This housing insulates a transfer switch's drive and hangs on a 35 mm rail with 1 mm lips. x and y count from the shaft, on the rail's midline; depth counts forward from the housing's back.

- Rail face: depth 5. The switch comes off by tilting its lower end out.
- Steel frame: depth 7.5, at (24, ±104), (−41, ±46); M4 screws from behind, 8 mm heads, steel sleeves 6 × 2.5 mm.
- Circuit board with push-on plugs: depth 8, screws at (−61, ±49), (−38.2, ±104.8). A socket's solder tails at (−52.5, −22.5) need 6 × 14 mm, 2 mm deep, behind it.
- Lid: depth 44, screws at (−27, ±117.5), (42, ±117.5).
- Openings, depth 34 to 44: left, links and leads within y ±35, and a 10 mm plug at y 96.5; top, a 22.5 mm plug at x −49.8; right, only from depth 40, a 3.7 mm earth lead at y −85.
- Box screw: (52.5, −66), depth 0.

Room: x −69 to 70, y ±130, less the foot of a box tower from x 58 at y 33 to 52, and a cable tie mount 9.5 mm wide at x 56, y −122 to −104. Load: 3 kg, and 3.5 N m from the key. 5,000 a year.

The housing has to insulate, and it has many seats at different depths, so I mould it in flame-retardant PC-ABS as an open tub. It is 116 × 245 × 44 mm, with 2 mm walls and 0.5° of draft.

Three hooks, each 12 mm wide, reach 2 mm behind the rail's upper lip. Each has a window in the floor, through which the tool forms it without a slide. The side openings run out to the rim for the same reason. Below the rail a ledge reaches only 2 mm behind the rail's face, so a small tilt frees it.

The frame's four bosses are cored from behind to take the screw heads, which leaves 2.5 mm of plastic. The steel sleeves press into 5.88 mm holes there and carry the clamping force, so the screws do not loosen as the plastic creeps.

Ribs behind the circuit board take the push when plugs go on. Two 3 mm lugs stand at the right, and the lower one takes the box screw.

The model, in CadQuery:

```python
"""Drive case. The shaft is at x = 68, the rail's midline at y = 0 and the housing's back at z = 48; z counts forward."""

from math import radians, tan
import cadquery as cq

SIDES = (-1, 1)
DRAFT, FINE_DRAFT = 1, 0.5
FINE_ROOT_R = 0.5
RAIL_D = 53
BACK_D = 48
SHELL_WALL, SEAM_X = 2, -1
BLOCK_RIM_D = 80
BLOCK_FLOOR_D, BLOCK_LID_D = RAIL_D + SHELL_WALL, BLOCK_RIM_D + SHELL_WALL
POST_Y = 41
PILOT = 2.3
BOSS = 6.4
SUMP_D = BACK_D + SHELL_WALL
FOOT_Y, FOOT_REACH, FOOT_SLOT = (-17.8, 17.5), 2, 1.2  # DIN foot
FOOT_LEDGE_D, FOOT_LIFT = RAIL_D - 2, 3  # tilted by 4 degrees, the ledge clears the lower lip and the switch lifts off
CASE_HOOK_X = (34, 68, 102)
CASE_HOOK = 12
DRIVE_X, DRIVE_HALF, DRIVE_RIM_D = (SEAM_X, 115), 122.5, 92
SHAFT_X = 68
CASE_R = 5
CASE_CORE = 5
CASE_SCREWS = [(x, side * (DRIVE_HALF - CASE_R)) for x in (41, DRIVE_X[1] - CASE_R) for side in SIDES]
CASE_LUG, CASE_LUG_Y = (11, 14, 3), 66
CASE_LUG_HOLES = [(DRIVE_X[1] + CASE_LUG[0] / 2, side * CASE_LUG_Y) for side in SIDES]
EARTH_AT, EARTH_LUG = (23.5, -85), (8, 12, 0.8, 3.8)  # the lug's ring, reach, thickness and barrel
REAR_PLATE_D = 55.5
PILLARS = [(24, -104), (24, 104), (-41, -46), (-41, 46)]
PILLAR_HOLE = 4.3
FRAME_SLEEVE, SLEEVE_GRIP = (PILLAR_HOLE, 6, 2.5), 0.12  # bore, outside, length: it takes a rear screw's pull off the case
POWER_BOARD_D = 56
POWER_BOARD_X = (2.5, 34)
POWER_BOARD_SCREWS = [(x, side * y) for x, y in ((7, 49), (29.8, 104.8)) for side in (-1, 1)]
BOARD_MID_X = sum(POWER_BOARD_X) / 2
POWER_SOCKET_AT, TAIL_ROOM = (15.5, -22.5), (6, 14, 2)  # and the room behind the board for its solder tails
BOARD_RESTS = ((4.5, 107.5), (20, -13), (4.5, -107.5))  # each rib's end in x, and its y
TERMINAL_BOARD_Y = 91
TERMINAL_BOARD_D = 93
PLUG_BODY = (10.4, 11)
PLUG_WAY_D = TERMINAL_BOARD_D - PLUG_BODY[1] - 0.5
CONTROL_HEADER, CONTROL_HEADER_AT = (6, 3.5), (0, 24)  # ways and pitch
STATUS_HEADER, STATUS_HEADER_AT = (2, 5.08), (11.7, 5.5)
EARTH_LEAD = 3.7
WIRE_RIB = 1.4
WIRE_GRIP = 0.1


def around(middle, size):
    return middle - size / 2, middle + size / 2


def both(half):
    return -half, half


def wider(span, by):
    return min(span) - by, max(span) + by


def sided(side, span):
    return side * span[0], side * span[1]


def lean(depth, draft=FINE_DRAFT):
    return depth * tan(radians(draft))


def block(x, y, z, draft=0):
    """A rectangle x by y at z[0], extruded to z[1]; it narrows on the way by the draft."""
    length = abs(z[1] - z[0])
    by = lean(length, draft)
    plane = cq.Plane((sum(x) / 2, sum(y) / 2, z[0]), (1, 0, 0), (0, -1 if z[1] > z[0] else 1, 0))
    w, h = abs(x[1] - x[0]), abs(y[1] - y[0])
    return cq.Workplane(plane).wedge(w, length, h, by, by, w - by, h - by, centered=(True, False, True))


def rounds(points, diameter, z, draft=0):
    """Round bosses or holes of that diameter at z[0], narrowing by the draft to z[1]."""
    length = abs(z[1] - z[0])
    along = cq.Vector(0, 0, 1 if z[1] > z[0] else -1)
    if draft:
        solid = cq.Solid.makeCone(diameter / 2, diameter / 2 - lean(length, draft), length, dir=along)
    else:
        solid = cq.Solid.makeCylinder(diameter / 2, length, dir=along)
    return cq.Workplane("XY", origin=(0, 0, z[0])).pushPoints(points).eachpoint(lambda loc: solid.moved(loc), True)


def rail_hook(x):
    """The fixed hook over the rail's upper lip, EN 60715."""
    lip, top = RAIL_D - FOOT_SLOT, FOOT_Y[1]
    points = [(top, RAIL_D), (top + 2.6, RAIL_D), (top + 2.4, BACK_D + 1), (top - 0.5, BACK_D + 1), (top - FOOT_REACH, lip - 1), (top - FOOT_REACH, lip), (top, lip)]
    return cq.Workplane("YZ", origin=(x[0], 0, 0)).polyline(points).close().extrude(x[1] - x[0])


def from_shaft(points):
    return [(SHAFT_X + x, y) for x, y in points]


def from_terminal_board(points):
    return [(BOARD_MID_X - x, TERMINAL_BOARD_Y + y) for x, y in points]


def header_width(ways, pitch):
    return (ways - 1) * pitch + 5


def plug_ways():
    """Where the terminal board's two plugs pass the head wall and the left wall."""
    (x, _), (_, y) = from_terminal_board((CONTROL_HEADER_AT, STATUS_HEADER_AT))
    return (around(x, header_width(*CONTROL_HEADER) + 0.6), around(DRIVE_HALF, 6)), (around(DRIVE_X[0], 6), around(y, header_width(*STATUS_HEADER) + 0.6))


def drive_tub(depth, floor, post):
    """The open tub, from the rim to that depth. Posts round the screws run into the end walls, and at the right fill the round corners."""
    y = both(DRIVE_HALF)
    room = block(wider(DRIVE_X, -SHELL_WALL), wider(y, -SHELL_WALL), (DRIVE_RIM_D, floor), FINE_DRAFT)
    for x, end in CASE_SCREWS:
        room = room.cut(block((x - post, DRIVE_X[1] if x > SHAFT_X else x + post), sided(end / abs(end), (abs(end) - post, DRIVE_HALF)), (DRIVE_RIM_D, floor), -FINE_DRAFT))
    room = room.edges("not >Z").fillet(FINE_ROOT_R)
    return (
        block(DRIVE_X, y, (DRIVE_RIM_D, depth), FINE_DRAFT)
        .edges()
        .filter(lambda edge: edge.Center().x > SHAFT_X and abs(edge.Center().y) > 1)
        .fillet(CASE_R)
        .cut(room)
    )


inside = wider(DRIVE_X, -1)
seats = from_shaft(PILLARS)
case = (
    drive_tub(BACK_D, SUMP_D, BOSS / 2)
    .union(block(inside, wider(FOOT_Y, 2.8), (SUMP_D, BLOCK_FLOOR_D), DRAFT))
    .union(block(inside, (FOOT_Y[0] - FOOT_LIFT - SHELL_WALL, FOOT_Y[0]), (SUMP_D, FOOT_LEDGE_D + SHELL_WALL), DRAFT))
    .cut(block(wider(DRIVE_X, 1), wider(FOOT_Y, 0.4), (RAIL_D, BACK_D), -DRAFT))
    .cut(block(wider(DRIVE_X, 1), (FOOT_Y[0] - FOOT_LIFT, 0), (FOOT_LEDGE_D, BACK_D), -DRAFT))
)
# Rail hooks, each behind a window
for x in CASE_HOOK_X:
    case = case.union(rail_hook(around(x, CASE_HOOK)))
    case = case.cut(block(around(x, CASE_HOOK + 1), (FOOT_Y[1] - FOOT_REACH - 0.5, FOOT_Y[1]), (RAIL_D, BLOCK_FLOOR_D), -DRAFT))
case = (
    case.union(rounds(seats, 13, (REAR_PLATE_D, SUMP_D), -DRAFT))
    .cut(rounds(seats, 9, (REAR_PLATE_D - FRAME_SLEEVE[2], BACK_D), -DRAFT))
    .cut(rounds(seats, FRAME_SLEEVE[1] - SLEEVE_GRIP, (BACK_D, REAR_PLATE_D)))
    .union(rounds(POWER_BOARD_SCREWS, BOSS, (POWER_BOARD_D, SUMP_D), -DRAFT))
    .cut(rounds(POWER_BOARD_SCREWS, PILOT, (POWER_BOARD_D, BACK_D + 1), FINE_DRAFT))
    .edges()
    .filter(lambda edge: abs(edge.Center().z - SUMP_D) < 0.001 and edge.IsClosed())
    .fillet(FINE_ROOT_R)
)
# Ribs behind the power board take the push on its tabs and sockets
for reach, y in BOARD_RESTS:
    case = case.union(block((inside[0], reach), around(y, WIRE_RIB), (POWER_BOARD_D, BLOCK_FLOOR_D if abs(y) < FOOT_Y[1] else SUMP_D), -FINE_DRAFT))
case = (
    case.cut(block(*map(around, POWER_SOCKET_AT, TAIL_ROOM), (POWER_BOARD_D - TAIL_ROOM[2], POWER_BOARD_D), -DRAFT))
    .cut(rounds(CASE_SCREWS, PILOT + 0.1, (DRIVE_RIM_D, DRIVE_RIM_D - 11), FINE_DRAFT))
    .cut(rounds(CASE_SCREWS, CASE_CORE, (BACK_D, DRIVE_RIM_D - 13), FINE_DRAFT))
    # Ways for the links and leads, and for both plugs
    .cut(block(around(DRIVE_X[0], 6), both(POST_Y - 4), (BLOCK_LID_D - 0.2, DRIVE_RIM_D), -DRAFT))
    .cut(block(around(DRIVE_X[1], 6), around(EARTH_AT[1], EARTH_LEAD - WIRE_GRIP), (DRIVE_RIM_D - EARTH_LUG[3], DRIVE_RIM_D), -DRAFT))
)
for way in plug_ways():
    case = case.cut(block(*way, (PLUG_WAY_D, DRIVE_RIM_D), -DRAFT))
# Lugs for fixing to a plate
for side in SIDES:
    case = case.union(block((DRIVE_X[1] - 1.4, DRIVE_X[1] + 0.5), around(side * CASE_LUG_Y, CASE_LUG[1]), (BACK_D, DRIVE_RIM_D), FINE_DRAFT))
    case = case.union(block((DRIVE_X[1] - 1, DRIVE_X[1] + CASE_LUG[0]), around(side * CASE_LUG_Y, CASE_LUG[1]), (BACK_D, BACK_D + CASE_LUG[2])))
case = case.cut(rounds(CASE_LUG_HOLES, 5.2, (BACK_D, BACK_D + CASE_LUG[2])))

result = case
```
